- Job: frame an oval panel in the side of a desk robot's white cup with a narrow black border, and hold that panel.
- Datum: the cup's vertical axis at table level.
- Cup: 2.2 mm wall, outside radius 56.4 mm at 40 high, 60.3 at 61.5 and 61.9 at 82. Its oval opening is 38 wide × 43 high, centred 61.5 high and cut straight along the sideways axis.
- Panel: 32.7 × 37.7 mm oval, 2.3 mm thick, flush with the cup except for a hollow half dome above 71.5 high, which stands 3.2 mm proud. Two 2.4 mm pins, 7 mm either side of centre and 58 high, point inward. Their ends are formed over against flat faces 54.6 mm from the axis.
- Load: a thumb pushing inward with 50 N as the robot is picked up.
- Room inside: stay 51 mm from the axis, and 57 mm above 78 high.
- Indoors, handled daily. 100,000 a year.

The border must look like a clean black line, with nothing visible holding it. I mould it in black ABS, so the colour goes right through and no masking is needed.

A rim fills the opening with 0.15 mm play and ends flush with the cup, leaving 2.35 mm of black round the panel. Behind the wall it joins a closed oval plate 1.6 mm thick, which follows the cup's curve and reaches 2 mm past the opening. That flange is bonded to the cup from inside.

A 50 N push loads the bond over π/4 × (42 × 47 − 38 × 43) = 267 mm², about 0.2 MPa. The plate also backs the panel over most of its face.

Two 2.6 mm holes take the pins. The plate is curved, so each hole has a flat 6.2 mm seat where the pin's head can form squarely. The gate sits on the hidden flange.

The part in build123d (millimetres):

```python
"""Flank bezel."""

import math
from functools import cache
from build123d import *

SHELL = 2.2  # wall of the outer shells
DRAFT = 0.6
PLAY = 0.15
BOND = 0.1  # adhesive film
BOSS = 6.2
WIDTH = 125
CUP_CURVE = ((17, 0), (62, 0), (62, 71), (WIDTH / 2, 106))
FOOT_T = 2
FLANK_W, FLANK_H, FLANK_Z, FLANK_BORDER, FLANK_FLANGE, FLANK_BACK = 38, 43, 61.5, 2.5, 2, 3.9
STAKES = [(-7, 58), (7, 58)]
STAKE_X = 54.6
STAKE_D = 2.4
ON_FLOOR = (Align.CENTER, Align.CENTER, Align.MIN)


def tan(degrees):
    return math.tan(math.radians(degrees))


def level(z):
    return Plane.XY.offset(z)


def posts(points, d, tip, root, mode=Mode.ADD, plane=Plane.XY, draft=DRAFT):
    """Round posts, or the holes that core pins leave: d across at the tip, wider by the draft toward the root."""
    length = abs(root - tip)
    with Locations(plane), Locations(*[Location((x, y, tip), (0 if root > tip else 180, 0, 0)) for x, y in points]):
        if draft:
            Cone(d / 2, d / 2 + length * tan(draft), length, align=ON_FLOOR, mode=mode)
        else:
            Cylinder(d / 2, length, align=ON_FLOOR, mode=mode)


def holes(points, d, start, end, plane=Plane.XY):
    posts(points, d, start, end, Mode.SUBTRACT, plane, draft=0)


@cache
def skin(curve, inset=0):
    """The cup's outer body, or the body that lies an even inset inside it."""
    line = Edge.make_bezier(*curve)
    steps = [k / 16 for k in range(17)]
    points = [line @ u + (line % u).rotate(Axis.Z, 90) * inset for u in steps]
    start, end = points[0], points[-1]
    with BuildPart() as body:
        with BuildSketch(Plane.XZ.rotated((0, 0, 135))):
            with BuildLine():
                add(Edge.make_spline(points, [line % 0, line % 1], scale=False) if inset else line)
                Polyline(*([end, (0, end.Y)] if curve[-1][0] else [end]), (0, start.Y), start)
            make_face()
        revolve(axis=Axis.Z)
        if curve == CUP_CURVE:
            split(bisect_by=level(FOOT_T + inset))
    return body.part


def layer(curve, outer, inner, within):
    """The part of a solid that lies between two insets of the skin."""
    with BuildPart() as patch:
        add(within)
        add(skin(curve, outer), mode=Mode.INTERSECT)
        add(skin(curve, inner), mode=Mode.SUBTRACT)
    return patch.part


def flank_oval(grow=0):
    with BuildPart() as oval:
        with BuildSketch(Plane.YZ.offset(WIDTH / 3)):
            with Locations((0, FLANK_Z)):
                Ellipse(FLANK_W / 2 + grow, FLANK_H / 2 + grow)
        extrude(amount=WIDTH / 3)
    return oval.part


with BuildPart() as border:
    add(flank_oval(-PLAY))
    add(flank_oval(-FLANK_BORDER), mode=Mode.SUBTRACT)
with BuildPart() as bezel:
    add(layer(CUP_CURVE, SHELL + BOND, FLANK_BACK, flank_oval(FLANK_FLANGE)))
    add(layer(CUP_CURVE, 0, SHELL + 1, border.part))
    posts(STAKES, BOSS, STAKE_X, STAKE_X + 1.6, plane=Plane.YZ)  # flat seats for the stakes
    holes(STAKES, STAKE_D + 0.2, STAKE_X - 1, WIDTH / 2, Plane.YZ)

result = bezel.part
```
